On top of a motor housing, a plastic cap covers the place where the power wires come out, and the joint has to be tight against a hose at about 105 °C. Positions count from the middle of the cap's front edge. The cap's foot is 32 mm long and 35 mm wide. Its last 3 mm lie on the motor's cast rear bracket, whose top slopes down rearward by 1.5 degrees; the joint between housing and bracket runs across 29 mm back and is filled with liquid sealant. Two feet, 7 x 4.6 mm, stand 12.2 mm back and 14.3 mm to each side, and hold the cap 1.2 mm off the metal. The wires rise through a bush of 16 mm across by 9 mm, centred 23 mm back. An earth terminal, 5.6 mm round, must touch bare metal 24 mm back and 11.5 mm to one side, with its tail pointing forward and inward. A rubber grommet 14 mm wide presses down on the joint over the first 6 mm. Each year 20,000 are used.

Neither the plastic cap's foot nor the housing's face will be perfectly flat. I take silicone sheet of 1.5 mm, which the feet let down to 1.2 mm, a squeeze of a fifth. At the rear edge the bracket's slope takes 0.08 mm of that 0.3 mm, which leaves 0.22 mm, or 15%, and a step down from housing to bracket would take more. An extruded housing and a cast bracket can differ by 0.22 mm, and then nothing is left. So the sealant from their joint must be drawn over the bracket's 3 mm with a straight blade, level with the housing, and cure before the gasket goes on. That restores the 0.3 mm, and leaves no groove at the joint for water to creep along under the rubber. It is cut on a steel-rule die.

The outside matches the cap at 32 x 35 mm. The front strip is 8 mm wide because the grommet presses on the first 6 mm of it. Behind that, one window opens for the bush, the earth terminal and its tail. It is narrow between the two feet and widens to 29.6 mm behind them, so that the terminal lies wholly on metal. The sides keep 2.7 mm of rubber and the rear 3.2 mm.

Two slots fit round the cap's feet. About 2 mm of rubber remain between each slot and the window, which is the line that keeps water from the screws out. Closed slots would leave only 0.9 mm outside them, less than the sheet is thick, and a steel-rule die can't cut so narrow a strip cleanly. So each slot runs out through the side edge at its full 7 mm; the inner line does the sealing without that strip. The window is symmetrical, so the gasket can go on either face up.

CAD program (build123d, mm):

```python
"""Cap gasket."""

from build123d import *

CAP_L = 32
CAP_W = 35
CAP_SCREW_X = 12.2
CAP_SCREW_Y = 14.3
CAP_CORNER_R = 0.6
CAP_GASKET_T = 1.5
CAP_STOP = (7, 4.6)  # feet round the screws, which pass the gasket and seat on metal
GASKET_WINDOW = [(8, 8.3), (18.5, 11), (18.5, 14.8), (28.8, 14.8)]  # one side of it, round the wires and the earth lug


def rounded_outline(points, plane=Plane.XY):
    """A face through (u, v) or (u, v, corner radius)."""
    with BuildSketch() as outline:
        Polygon(*[p[:2] for p in points], align=None)
        for u, v, radius in (p for p in points if len(p) == 3):
            fillet(outline.vertices().sort_by_distance((u, v, 0))[0], radius)
    return plane * outline.sketch


SLOT_MOUTHS = [(CAP_SCREW_X, side * CAP_W / 2) for side in (-1, 1)]
GASKET_WINDOW_CORNERS = [(x, side * y, 1) for side in (-1, 1) for x, y in GASKET_WINDOW[::-side]]

with BuildPart() as gasket:
    with BuildSketch():
        RectangleRounded(CAP_L, CAP_W, CAP_CORNER_R, align=(Align.MIN, Align.CENTER))
        add(rounded_outline(GASKET_WINDOW_CORNERS), mode=Mode.SUBTRACT)
        # slots round the feet, run out through the side edges: a strip outside them would be too narrow to cut
        with Locations(*SLOT_MOUTHS):
            RectangleRounded(CAP_STOP[0], CAP_W - 2 * CAP_SCREW_Y + CAP_STOP[1], CAP_STOP[1] / 2, mode=Mode.SUBTRACT)
    extrude(amount=CAP_GASKET_T)

result = gasket.part
```
